An air cylinder needs a piston that pushes a rod down and is returned by springs. Depths are from the rod's upper end, at the top of the stroke.

- Cylinder: 57.2 mm anodised bore, roof 15 above the datum; air at 6.2 bar enters through the roof, 24.5 off axis.
- Seal and guide: O-ring 52 × 3; PTFE tape 3.9 × 1.5.
- Rod: 17.95 mm head, with an M4 thread in its front at depth 5. Two loose cross pins at 15.9 must be kept in.
- Links 4 mm thick and 7 mm wide, with round ends, leave the rod left and right from those pins, sloping down 29° to 35°.
- Four springs, 10 mm outside, 19 off axis at 45° to the links. They stand on seats at depth 22 and need 33 mm of length.
- Below: a 25 mm well with its floor at 28.
- Stroke 7.5 mm. 400 a year; low mass.

Low mass and a round shape suggest 6061-T6, turned, with socket and ring grooves cut in one chucking so that they are concentric.

The crown is 56.8 mm across and 14 mm thick. Its seal groove is 52 mm in diameter, which squeezes the 3 mm cord by 0.4 mm. The tape in the groove below keeps aluminium off the bore.

The springs need 33 mm but have 22 below the crown, so 11 mm pockets sink into it. They leave 3 mm of metal above and 1.75 mm to the seal groove.

An 18 mm deep hub slides over the rod's head and shuts the cross pins in. A 6 mm slot lets the links out. The hub ends 10 mm above the well's floor, enough for the stroke. One M4 screw through its front wall holds the rod.

On top, a 20 mm pad stops against the roof and leaves a 1 mm gap for the air to spread.

CAD program (build123d, mm):

```python
"""Piston, with z = 0 at the hub's lower end, z up and the front toward -Y.

The rod's upper end, the brief's datum, is at z = 18. The constants ending in _LOW, _TOP or _Z are heights on a scale where it stands at 113.
"""

from math import cos, radians, sin
from build123d import *

FLANGE_TOP = 90.5
SCREW_SEAT_D = 7.5
SCREW_CLEAR_D = 4.5
BORE_DEPTH = 37.5
ROD_D = 18
PISTON_D, PISTON_HUB_D, PISTON_LOW = 56.8, 24, 95  # the hub slides over the links' pins and keeps them in
HUB_SLOT_W, HUB_SLOT_TOP, PISTON_SCREW_Z, PISTON_SCREW_Y = 6, 102, 108, 11.3
CROWN_LOW, CROWN_H, PAD_D = 113, 14, 20  # the pad stops against the roof
GROOVE_W, BAND_GROOVE_D, BAND_AT, SEAL_GROOVE_D, SEAL_AT = 4, 54.2, 2, 52, 8
SPRING_R = 19
SPRING_POCKET_D = 10.5
SPRING_TOP_Z = 124
LEAD = 0.5
BREAK = 0.3
PISTON_H = FLANGE_TOP + BORE_DEPTH - PISTON_LOW
SPRING_SEATS = [(SPRING_R * cos(radians(a)), SPRING_R * sin(radians(a))) for a in range(45, 360, 90)]


def half_section(points):
    """The sketch of a turned piece, from its corners as (radius, height)."""
    with BuildSketch(Plane.XZ) as section:
        Polygon(*points, align=None)
    return section.sketch


def lead_in(at, into, d):
    """The countersink at the mouth of a spring pocket."""
    with BuildPart(mode=Mode.PRIVATE) as cone:
        revolve(half_section([(0, 0), (d / 2 + BREAK, 0), (0, d / 2 + BREAK)]), Axis.Z)
    return Plane(at, z_dir=into) * cone.part


def piston_outline():
    r, hub, low = PISTON_D / 2, PISTON_HUB_D / 2, CROWN_LOW - PISTON_LOW
    grooves = [p for d, at in ((BAND_GROOVE_D, low + BAND_AT), (SEAL_GROOVE_D, low + SEAL_AT)) for p in ((r, at), (d / 2, at), (d / 2, at + GROOVE_W), (r, at + GROOVE_W))]
    top = low + CROWN_H
    return [(hub - LEAD, 0), (hub, LEAD), (hub, low), (r - LEAD, low), (r, low + LEAD), *grooves, (r, top - 1), (r - 0.4, top), (PAD_D / 2, top), (PAD_D / 2, PISTON_H)]


def piston_socket():
    return [(ROD_D / 2, CROWN_LOW - PISTON_LOW), (ROD_D / 2, 2 * LEAD), (ROD_D / 2 + 2 * LEAD, 0)]


with BuildPart() as piston:
    revolve(half_section([*piston_outline(), (0, PISTON_H), (0, CROWN_LOW - PISTON_LOW), *piston_socket()]), Axis.Z)
    Box(2 * PISTON_HUB_D, HUB_SLOT_W, 2 * (HUB_SLOT_TOP - PISTON_LOW), mode=Mode.SUBTRACT)
    with Locations(*[(x, y, SPRING_TOP_Z - PISTON_LOW) for x, y in SPRING_SEATS]):
        Cylinder(SPRING_POCKET_D / 2, CROWN_H, align=(Align.CENTER, Align.CENTER, Align.MAX), mode=Mode.SUBTRACT)
    for x, y in SPRING_SEATS:
        add(lead_in((x, y, CROWN_LOW - PISTON_LOW), (0, 0, 1), SPRING_POCKET_D), mode=Mode.SUBTRACT)
    with Locations(Pos(0, -PISTON_SCREW_Y, PISTON_SCREW_Z - PISTON_LOW) * Rot(90, 0, 0)):
        Cylinder(SCREW_SEAT_D / 2, 2, align=(Align.CENTER, Align.CENTER, Align.MIN), mode=Mode.SUBTRACT)
        Cylinder(SCREW_CLEAR_D / 2, PISTON_HUB_D / 2, mode=Mode.SUBTRACT)

result = piston.part
```
